A robot's head needs a skeleton that carries its depth camera and its shells on the neck. From the nodding axis, with x forward and z up, the neck's yoke offers a flat face at z = 61 with a 23 mm pilot 1.3 mm high and six M3 screws on a 28.5 mm circle, the first straight ahead, which reach 4.5 mm in. The camera, 124 x 29 x 26 mm, has its back at x = 31 and its middle at z = 110, with M4 threads at y = ±47.5, z = 113. Its USB-C plug enters from behind at y = 0, z = 103. Side shells are screwed on with M3 at x = 13, y = ±56, z = 106 and at x = -18, y = ±24, z = 67; the face with M3 at x = 28, y = ±16, z = 65.5. The neck's peak torque is 7 N m. Two hundred a year.

Seven newton metres is little: the most loaded neck screw sees 7 / (3 x 0.01425) = 164 N. So 6061 is enough, and the shape follows from where things are fixed. It is milled in one piece, so that the camera keeps its angle to the neck.

A base 52 x 48 x 9 mm lies on the yoke. Its front edge has the threads for the face, its two sides those for the lower shell screws. An 8 mm wall rises from it and widens to 112 mm, which puts its ends at y = ±56 for the upper shell screws. A large window takes out its middle from z = 79 to 110, and the camera's plug and cable pass through it.

Two 9 mm bosses run 13 mm forward from the wall to the camera's back. Long screws pass through them from behind, so the camera needs no bracket. The pilot bore is 7.5 mm deep and leaves a closed 1.5 mm roof.

The part in build123d (millimetres):

```python
"""Head frame. A plate on the neck yoke with a wall for the camera."""

import math
from dataclasses import dataclass
from build123d import *

TWIST_OUT = 61
BOSS_D = 9
PITCH = {2: 0.4, 3: 0.5, 4: 0.7, 5: 0.8, 6: 1}
CLEAR = {2: 2.4, 3: 3.4, 4: 4.5, 5: 5.5, 6: 6.6}  # ISO 273 medium
UP = (Align.CENTER, Align.CENTER, Align.MIN)


@dataclass(frozen=True)
class Output:
    """An output flange on its crossed roller bearing."""
    bearing: tuple  # bore, outside, width
    head_d: float
    head: float
    pilot: float
    screw: int
    circle: float
    seat: float  # a link's thickness under its screw heads
    screw_length: int
    dowel: float  # the planet pins run on through the flange into the link
    dowel_circle: float
    carrier_screw: tuple
    bore: float


OUT_SMALL = Output((25, 41, 8), 33, 6.5, 23, 3, 28.5, 3.5, 8, 3, 15, (3, 16), 7)
HEAD_PLATE, HEAD_WALL_X, HEAD_HALF, CAMERA_Z = 9, (10, 18), 56, 110
CAMERA_SPOTS = [(y, CAMERA_Z + 3) for y in (-47.5, 47.5)]
CAMERA_X = 31
HEAD_SEATS = [(13, CAMERA_Z - 4, HEAD_HALF), (-18, TWIST_OUT + 6, 24)]  # x, z, y
VISOR_X, VISOR_SPOTS = 28, [(y, TWIST_OUT + HEAD_PLATE / 2) for y in (-16, 16)]


def polar(r, degrees):
    return (r * math.cos(math.radians(degrees)), r * math.sin(math.radians(degrees)))


def ring(d, count, start=None):
    """Spots on a bolt circle, half a step off the x axis unless start says otherwise."""
    return [polar(d / 2, (180 / count if start is None else start) + 360 * i / count) for i in range(count)]


def plan(z):
    """Sketch plane (x, y) at height z; it extrudes toward +z."""
    return Plane.XY.offset(z)


def side(y):
    """Sketch plane (x, z) at y; it extrudes toward -y."""
    return Plane.XZ.offset(-y)


def front(x):
    """Sketch plane (y, z) at x; it extrudes toward +x."""
    return Plane.YZ.offset(x)


def closed(arcs):
    """A face from arcs (start, middle, end) and corners (point,), joined by straight lines."""
    edges = []
    for this, following in zip(arcs, arcs[1:] + arcs[:1]):
        if len(this) == 3:
            edges.append(Edge.make_three_point_arc(*this))
        if (following[0] - this[-1]).length > 1e-6:
            edges.append(Edge.make_line(this[-1], following[0]))
    face = Face(Wire(edges))
    return face if face.normal_at().Z > 0 else -face


def outline(*corners, mode=Mode.ADD):
    """A polygon in the open sketch; a corner (x, y, r) is rounded."""
    points, arcs = [Vector(*c[:2]) for c in corners], []
    for i, (corner, p) in enumerate(zip(corners, points)):
        if len(corner) == 2:
            arcs.append((p,))
            continue
        a, b, r = (points[i - 1] - p).normalized(), (points[(i + 1) % len(points)] - p).normalized(), corner[2]
        half = math.radians(a.get_angle(b)) / 2
        arcs.append((p + a * (r / math.tan(half)), p + (a + b).normalized() * (r / math.sin(half) - r), p + b * (r / math.tan(half))))
    add(closed(arcs), mode=mode)


def posts(plane, d, height, spots=((0, 0),), mode=Mode.ADD):
    """Round bosses on a plane; a negative height runs against its normal."""
    with Locations(plane.offset(min(height, 0))), Locations(*spots):
        Cylinder(d / 2, abs(height), align=UP, mode=mode)


def holes(plane, d, depth, spots=((0, 0),)):
    posts(plane, d, depth, spots, Mode.SUBTRACT)


def tapped(plane, size, depth, spots=((0, 0),)):
    """Blind threads, the core drilled two pitches deeper."""
    holes(plane, size, depth, spots)
    holes(plane, size - PITCH[size], depth + math.copysign(2 * PITCH[size], depth), spots)


def block(x, y, z, mode=Mode.ADD):
    """A box between two values on each axis."""
    with Locations((sum(x) / 2, sum(y) / 2, sum(z) / 2)):
        Box(*(abs(b - a) for a, b in (x, y, z)), mode=mode)


z, (x0, x1), top = TWIST_OUT, HEAD_WALL_X, CAMERA_Z + 8
with BuildPart() as frame:
    block((-24, VISOR_X), (-24, 24), (z, z + HEAD_PLATE))
    with BuildSketch(front(x0)):
        outline((-24, z), (24, z), (24, z + 18, 9), (HEAD_HALF, top - 18, 4), (HEAD_HALF, top, 3), (-HEAD_HALF, top, 3), (-HEAD_HALF, top - 18, 4), (-24, z + 18, 9))
        outline((-14, z + 18, 7), (14, z + 18, 7), (42, top - 8, 7), (-42, top - 8, 7), mode=Mode.SUBTRACT)
    extrude(amount=x1 - x0)
    holes(plan(z), OUT_SMALL.pilot, HEAD_PLATE - 1.5)
    tapped(plan(z), 3, 5.5, ring(OUT_SMALL.circle, 6, 0))
    posts(front(x1), BOSS_D, CAMERA_X - x1, CAMERA_SPOTS)
    holes(front(x0), CLEAR[4], CAMERA_X - x0, CAMERA_SPOTS)
    for s in (-1, 1):
        for x, high, y in HEAD_SEATS:
            tapped(side(s * y), 3, s * 6, [(x, high)])
    tapped(front(VISOR_X), 3, -6, VISOR_SPOTS)

result = frame.part
```
